- Foot of a hinged linkage that keeps a helicopter's swashplate ring from turning against the part beside it. Some of these feet turn with the rotor.
- Seat: a milled flat with two M8 threads, 40 mm apart along the mast.
- Hinge pin: 8 mm, square to the mast, 18 mm off the flat and midway between the threads.
- Two lined flanged bushes, 10 mm outside with 1 mm flanges, carry the pin.
- The linkage's fork is 20.2 mm wide inside; its eye has a radius of 9 mm round the pin.
- Load: an estimated 300 N along the pin's direction, at a ball up to 170 mm away along the mast.
- Small swings at every turn, outdoors.
- 120 a year.

The side load twists the foot about a line square to its seat: 300 x 0.17 = 51 N m. The two screws take that as 1.3 kN each, 40 mm apart. The neck between base and eye is 18 x 18 mm and sees 51,000 / (0.208 x 18³) = 42 MPa. That is low for 7075-T6, which suits a load that comes back at every turn.

The 18 mm width plus two bush flanges makes 20, so the fork has 0.2 mm of play. The base is 56 mm long and 8 thick. It is as narrow as the eye, so the fork's cheeks pass beside it and stay 18 - 9 = 9 mm off the flat. A 3.5 mm fillet joins eye and base and just clears the M8 heads.

The whole outline is milled from one side of a flat bar. The 10 mm pin bore is reamed for the bushes, and the two 8.4 mm screw holes are drilled afterwards. Then it is tumbled and anodised.

CAD program (CadQuery, mm):

```python
"""Scissor bracket."""

import cadquery as cq

SIDES = (1, -1)

BRACKET_SCREW, BRACKET_BASE, BRACKET_PIN = 20, 8, 18
EYE_R = 9
LUG_HALF = 10
BUSH_WALL = 1  # wall and flange of the lined bushes, two to each pivot of the controls
EYE_HALF = LUG_HALF - BUSH_WALL

edge = [(0, 28), (BRACKET_BASE, 28), (BRACKET_BASE, EYE_R), (BRACKET_PIN + EYE_R, EYE_R)]
inner_corners = cq.selectors.BoxSelector(
    (BRACKET_BASE - 1, -1, -EYE_R - 1), (BRACKET_BASE + 1, 1, EYE_R + 1)
)
bracket = (
    cq.Workplane("XZ")
    .polyline([*edge, *((x, -z) for x, z in edge[::-1])])
    .close()
    .extrude(EYE_HALF, both=True)
    .edges(inner_corners)
    .fillet(3.5)
    .edges("|Y and >X")
    .fillet(EYE_R - 0.5)
    .faces(">Z or <Z")
    .edges(">X")
    .fillet(1)
)

screws = (
    cq.Workplane("YZ")
    .pushPoints([(0, s * BRACKET_SCREW) for s in SIDES])
    .circle(8.4 / 2)
    .extrude(BRACKET_BASE)
)
pin = cq.Workplane("XZ").center(BRACKET_PIN, 0).circle(10 / 2).extrude(EYE_HALF, both=True)

result = bracket.cut(screws).cut(pin)
```
